We need the bottom member of a quadcopter's centre. Four arms, 3 mm thick, lie on it under the main deck, and it clamps and locates them.

Measure from the rotors' centre; the dowels and screws are symmetrical about both axes. Each arm is located by two 2.5 mm dowels that must stand firmly in this plate, at (±33.03, ±31.51) and (±28.64, ±26.72) mm. M3 bolts come down through deck and arms at (±40.16, ±30.41) and (±31.31, ±38.52) and must find a thread here. M3 screws pass upward at (±40, ±21).

Four plugs hang from the deck and are pulled out from below: keep x -26 to 36 and y ±15 open. The speed controllers begin 74 mm inward of each rotor axis (±93.5, ±97.5), measured along the arm at 47.5° to x; stay clear of them.

Each rotor lifts with 5 N, 85.5 mm outside its bolts. Dry outdoor use, live wires close by. Quantity: 3,000 a year.

The plate must hold eight dowels and eight threads beside live wiring, so it should be flat, light and insulating. I rout it from 1.5 mm phenolic laminate.

That sheet is only three turns of an M3 thread deep. The bolt holes are therefore 4.2 mm seats for knurled press nuts, pushed in from below so that the bolts pull them home. The dowel holes are reamed to 2.48 mm, which grips a 2.5 mm dowel. The M3 screws get 3.2 mm clearance holes.

The outline, about 102 x 90 mm, reaches out only under the arm roots. Its edge stops 80 mm from each rotor axis, 6 mm short of the speed controllers. One central window, 83 x 33 mm with 5 mm corners, opens the way to all four plugs and saves weight. It leaves 3.5 mm of sheet beside the screw holes at y ±21. The outer corners are rounded to 2 mm.

The part in CadQuery (millimetres):

```python
"""Lower plate. It carries the arms' dowels and press nuts."""

import math
import cadquery as cq

MOTOR_X, MOTOR_Y = 93.5, 97.5
CORNERS = [(-1, -1), (-1, 1), (1, 1), (1, -1)]
ARM_ANGLE = 47.5
PLATE_T = 1.5
M3_HOLE = 3.2
MID_POST = (40, 21)
MID_POSTS = [(sx * MID_POST[0], sy * MID_POST[1]) for sx, sy in CORNERS]
ARM_BOLTS = [(-85.5, -6), (-85.5, 6)]
DOWELS_AT = (-89.5, -96)
DOWEL_D = 2.5
DOWEL_SEAT = DOWEL_D - 0.02
PRESS_NUT_SEAT = 4.2
LOWER_OUTLINE = [(51, 27.5), (31.5, 46), (14, 28.5)]
LOWER_WINDOW, LOWER_WINDOW_R = (83, 33), 5  # it opens on the speed controllers' plugs


def closed(half):
    """A whole outline from its half on +y."""
    return half + [(x, -y) for x, y in reversed(half) if y]


def on_arm(corner, along, across):
    """The place in plan of a point on the arm at that corner."""
    c, s = math.cos(math.radians(ARM_ANGLE)), math.sin(math.radians(ARM_ANGLE))
    return corner[0] * (MOTOR_X + along * c - across * s), corner[1] * (MOTOR_Y + along * s + across * c)


BOLTS = [on_arm(corner, *bolt) for corner in CORNERS for bolt in ARM_BOLTS]
DOWELS = [on_arm(corner, along, 0) for corner in CORNERS for along in DOWELS_AT]

window = cq.Workplane("XY").rect(*LOWER_WINDOW).extrude(PLATE_T).edges("|Z").fillet(LOWER_WINDOW_R)
plate = (
    cq.Workplane("XY")
    .polyline(closed([(-x, y) for x, y in LOWER_OUTLINE] + LOWER_OUTLINE[::-1]))
    .close()
    .extrude(PLATE_T)
    .edges("|Z")
    .fillet(2)
    .cut(window)
)
for places, d in ((MID_POSTS, M3_HOLE), (BOLTS, PRESS_NUT_SEAT), (DOWELS, DOWEL_SEAT)):
    plate = plate.faces(">Z").workplane(origin=(0, 0, PLATE_T)).pushPoints(places).hole(d)

result = plate
```
